Design the holder that shuts a lithium pouch cell into the back of a toy robot and keeps circuit-board pins away from it. The cell is 32 mm wide, 20 mm high and 9 mm thick, and weighs 11 g. Take the middle of its front face as datum. Its three leads leave that face 14 mm to one side and 4 mm up, in an upright row 4 mm long.

Foam tape, 24 x 15 x 1 mm, lies on the front face. Behind the cell is a ribbed bed, 9.6 mm behind the datum, which leaves 0.6 mm for swelling. Two posts with pilot holes for 2.2 mm screws stand 22.5 mm to each side and 5.5 mm up, with their faces 1 mm ahead of the datum. The main board's back is 10.4 mm ahead of the datum. The toy gets dropped indoors; 100,000 a year.

A pouch has no hard case, so the tray must surround it without squeezing it. I make a shallow box in ABS, injection moulded and open toward the bed.

- **Floor:** 1.6 mm thick, between the pouch and the board's pins. Its inner face lies 1 mm ahead of the cell, which is exactly the tape's thickness.
- **Sides:** about 1.2 mm thick, with 0.4 mm round the cell at the rim. They end 2 mm short of the cell's back, which keeps the rim 2.6 mm clear of the bed.
- **Ears:** a 7 mm wide bar runs across the floor to both posts. Its back is level with the floor's inner face, so the posts set the tray's depth directly. The holes are 2.4 mm.
- **Lead opening:** 3 x 7 mm with 1 mm corners, so the row of wires passes straight out without a sharp bend.

Everything draws in one direction, and the gate is on the end of an ear.

The part in build123d (millimetres):

```python
"""Cell tray, in the body's frame: the middle of the cell's front face lies at (0, 21, 41.5), y points back to the bed and z up."""

import math
from functools import cache
from build123d import *

DRAFT, RIB_DRAFT = 1.0, 0.6
SCREW_HOLE = 2.4
CELL, CELL_Y, CELL_Z, TAPE_T = (32, 9, 20), 25.5, 41.5, 1.0  # 902030 pouch
CELL_PLAY = 0.4
CELL_LEADS = (-14, 45.5)
TRAY_T, TRAY_WALL, TRAY_RIM_Y, TRAY_EAR_W, TRAY_SCREWS = 1.6, 1.2, 28, 7, [(-22.5, 47), (22.5, 47)]
TRAY_Y = CELL_Y - CELL[1] / 2 - TAPE_T
AXES = {"x": (Plane.YZ, 1), "y": (Plane.XZ, -1), "z": (Plane.XY, 1)}


def tan(degrees):
    return math.tan(math.radians(degrees))


def panel(u0, u1, v0, v1, radius=0):
    with BuildSketch() as sketch:
        with Locations(((u0 + u1) / 2, (v0 + v1) / 2)):
            Rectangle(abs(u1 - u0), abs(v1 - v0))
        if radius:
            fillet(sketch.vertices(), radius)
    return sketch.sketch


def slot(a, b, width):
    """Round-ended, from centre a to centre b."""
    with BuildSketch() as sketch:
        with Locations(((a[0] + b[0]) / 2, (a[1] + b[1]) / 2)):
            SlotCenterToCenter(math.dist(a, b), width, rotation=math.degrees(math.atan2(b[1] - a[1], b[0] - a[0])))
    return sketch.sketch


def prism(outline, axis, start, end, draft=DRAFT):
    """The outline, full size at start, drawn along an axis to end; its sides lean in by the draft."""
    plane, way = AXES[axis]
    with BuildPart() as solid:
        extrude(outline, abs(end - start), dir=(0, 0, 1), taper=draft)
        if way * (end - start) < 0:
            mirror(about=Plane.XY, mode=Mode.REPLACE)
    return plane.offset(way * start) * solid.part


def turned(profile, axis="z", at=(0, 0)):
    """A solid of revolution from corners (radius, place along the axis)."""
    plane, way = AXES[axis]
    with BuildPart() as solid:
        with BuildSketch(Plane.XZ):
            Polygon(*[(r, way * h) for r, h in profile], align=None)
        revolve(axis=Axis.Z)
    return plane * Pos(*at) * Rot(0, 0, 37) * solid.part


def post(at, d, axis, start, end, draft=0.0):
    """A round post or hole of diameter d at start, which widens toward end by the draft."""
    return turned([(0, start), (d / 2, start), (d / 2 + abs(end - start) * tan(draft), end), (0, end)], axis, at)


def cut(*solids):
    add(list(solids), mode=Mode.SUBTRACT)


def tray_outline(grow):
    w, _, h = (size / 2 + CELL_PLAY + grow for size in CELL)
    return panel(-w, w, CELL_Z - h, CELL_Z + h, 0.5 + grow)


@cache
def make_cell_tray():
    """It shuts the pouch in against its bed, and shields it from the main board's pins."""
    (x, z), front = CELL_LEADS, TRAY_Y - TRAY_T
    with BuildPart() as tray:
        add(prism(tray_outline(TRAY_WALL), "y", front, TRAY_RIM_Y, RIB_DRAFT))
        add(prism(slot(*TRAY_SCREWS, TRAY_EAR_W), "y", front, TRAY_Y))
        cut(prism(tray_outline(0), "y", TRAY_RIM_Y, TRAY_Y, RIB_DRAFT))
        cut(prism(panel(x - 1.5, x + 1.5, z - 3.5, z + 3.5, 1), "y", front, TRAY_Y, 0))  # for the cell's leads
        cut(*[post(at, SCREW_HOLE, "y", front, TRAY_Y) for at in TRAY_SCREWS])
    return tray.part


result = make_cell_tray()
```
